The brand's plate sits on the raised middle of a pool robot's clear lid, right above the latch, and should look like bright metal.

The lid's side profile, from the foot of its front slope (y to the rear, z up):

- It runs from (0, 0) to (25, 37), then to (51, 45), then almost level. The corners are rounded by 36 and 90 mm.
- The raised part is about 70 mm wide, its wall 2.7 mm thick.
- Two 3.3 mm holes go down through the lid at y 48, 16 mm each side of the middle.
- The latch's opening ends at z 17. The plate must stay clear of it.

The plate carries no load but must not lift at its edges. It lives in chlorinated water and sun. Nothing may show through the clear lid beyond what the holes need. 20,000 a year.

A plate that bridges the bend would stand off the lid and catch fingers, so this one is a shell 1.45 mm thick that follows the lid's profile. It starts 0.6 mm above the latch's opening and runs back to y 55. In plan it tapers toward the rear, to 56 mm between the sides, with corners of 7 mm.

ABS is the choice because it takes chrome plating well. The plating is 20 microns thick, so it adds only 0.04 mm to a peg.

Two 3 mm pegs drop into the lid's holes and set the position while the adhesive cures. They reach about 2.6 mm down, less than the lid's wall, so they don't stick out inside. They point straight down, as the mould opens, although the surface around them slopes. No slide is needed.

Each peg is a cross of two ribs, 3 mm across. A solid peg, 3 mm thick on a shell of 1.45 mm, would leave a sink mark, and chrome makes it plain to see. About half the shell's thickness is the limit, so the ribs are 0.7 mm thick at the shell. Their draft leaves 0.6 mm at the tip.

The outer edges are rounded by 0.5 mm. On sharp ones, of which the one above the latch would have 56°, plating builds up and leaves a rough edge where fingers reach.

The part in FreeCAD (millimetres):

```python
"""Badge. x runs across, y to the rear, z up; the foot of the lid's front slope lies at y = -148, z = 224."""

import math
import FreeCAD as App
import Part
from FreeCAD import Vector

DRAFT = 1  # degrees, on the pegs
FAR = 260  # a cut of this length passes through everything
SIDES = (-1, 1)  # right and left
BADGE_PEG = (16, -100, 265)
PEG_D = 3
PEG_L = 3.3
PEG_RIB = 0.7  # thickness at the shell, about half the shell's own, so that no sink mark shows
SPINE = [(-149.2, 202), (-148, 224), (-123, 261, 36), (-97, 269, 90), (-25, 270), (-25, 202)]
LATCH_TOP = 241
BADGE_T, BADGE_END_Y = 1.5, -92
EDGE_R = 0.5  # plating builds up on sharp edges


def tan(degrees):
    return math.tan(math.radians(degrees))


def both_sides(points):
    """The right half of an outline and its mirror image."""
    return [*points, *[(-u, *rest) for u, *rest in reversed(points)]]


def outline(points, grow=0):
    """The face inside the corners (u, v) or (u, v, radius), grown all round."""
    if sum(a[0] * b[1] - b[0] * a[1] for a, b in zip(points, [*points[1:], points[0]])) < 0:
        points = points[::-1]
    corners, edges, ends = [Vector(p[0], p[1], 0) for p in points], [], []
    for k, point in enumerate(points):
        come = (corners[k] - corners[k - 1]).normalize()
        go = (corners[(k + 1) % len(points)] - corners[k]).normalize()
        turn = math.atan2(come.cross(go).z, come.dot(go))
        out = Vector((come + go).y, -(come + go).x, 0).normalize()
        corner = corners[k] + out * (grow / math.cos(turn / 2))
        radius = point[2] + grow * math.copysign(1, turn) if len(point) > 2 else 0
        back = radius * abs(math.tan(turn / 2))
        crest = corner - out * math.copysign(radius / math.cos(turn / 2) - radius, turn)
        ends.append((corner - come * back, crest if radius else None, corner + go * back))
    for (start, crest, end), following in zip(ends, [*ends[1:], ends[0]]):
        if crest is not None:
            edges.append(Part.Arc(start, crest, end).toShape())
        edges.append(Part.LineSegment(end, following[0]).toShape())
    return Part.Face(Part.Wire(edges))


def side_view(points, grow=0, x=0):
    face = outline(points, grow)
    face.Placement = App.Placement(Vector(x, 0, 0), App.Rotation(Vector(1, 1, 1), 120))
    return face


def front_view(points, y=0):
    face = outline(points)
    face.Placement = App.Placement(Vector(0, y, 0), App.Rotation(Vector(1, 0, 0), 90))
    return face


def top_view(points, z=0):
    face = outline(points)
    face.Placement = App.Placement(Vector(0, 0, z), App.Rotation())
    return face


def pegs(at):
    """A pair of pegs that stand down through the lid."""
    x, y, z = at
    return [Part.makeCone(PEG_D / 2, PEG_D / 2 + PEG_L * tan(DRAFT), PEG_L, Vector(side * x, y, z)) for side in SIDES]


def rib_section(middle):
    """The section of a rib through a peg, run past both ends of the peg; it narrows toward the tip."""
    top = BADGE_PEG[2] + PEG_L
    return [(middle + side * (PEG_RIB / 2 + up * tan(DRAFT)), top + up) for side, up in ((-1, -4), (1, -4), (1, 1), (-1, 1))]


ribs = side_view(rib_section(BADGE_PEG[1]), x=-FAR).extrude(Vector(2 * FAR, 0, 0))
ribs = ribs.multiFuse([
    front_view(rib_section(side * BADGE_PEG[0]), y=FAR).extrude(Vector(0, -2 * FAR, 0)) for side in SIDES
]).removeSplitter()

crosses = [peg.common(ribs) for peg in pegs(BADGE_PEG)]  # what the ribs leave of the round pegs

bottom = LATCH_TOP + 0.6
badge = side_view(SPINE, BADGE_T, -FAR).extrude(Vector(2 * FAR, 0, 0))
plan = top_view(both_sides([(33, -150), (28, BADGE_END_Y - 1, 7)]), z=bottom)
badge = badge.common(plan.extrude(Vector(0, 0, 60))).Solids[0]
top = max(e.CenterOfMass.z for e in badge.Edges)
rounded = [e for e in badge.Edges if e.CenterOfMass.z < bottom + 0.001 or e.CenterOfMass.z > top - 0.001]
badge = badge.makeFillet(EDGE_R, rounded)  # from the rear edge, the highest, it runs on along both sides
hollow = side_view(SPINE, 0.05, -FAR).extrude(Vector(2 * FAR, 0, 0))
badge = badge.cut(hollow)  # hollowed last, so that only outer edges are rounded
badge = badge.multiFuse(crosses).removeSplitter()

result = badge
Part.show(result)
```
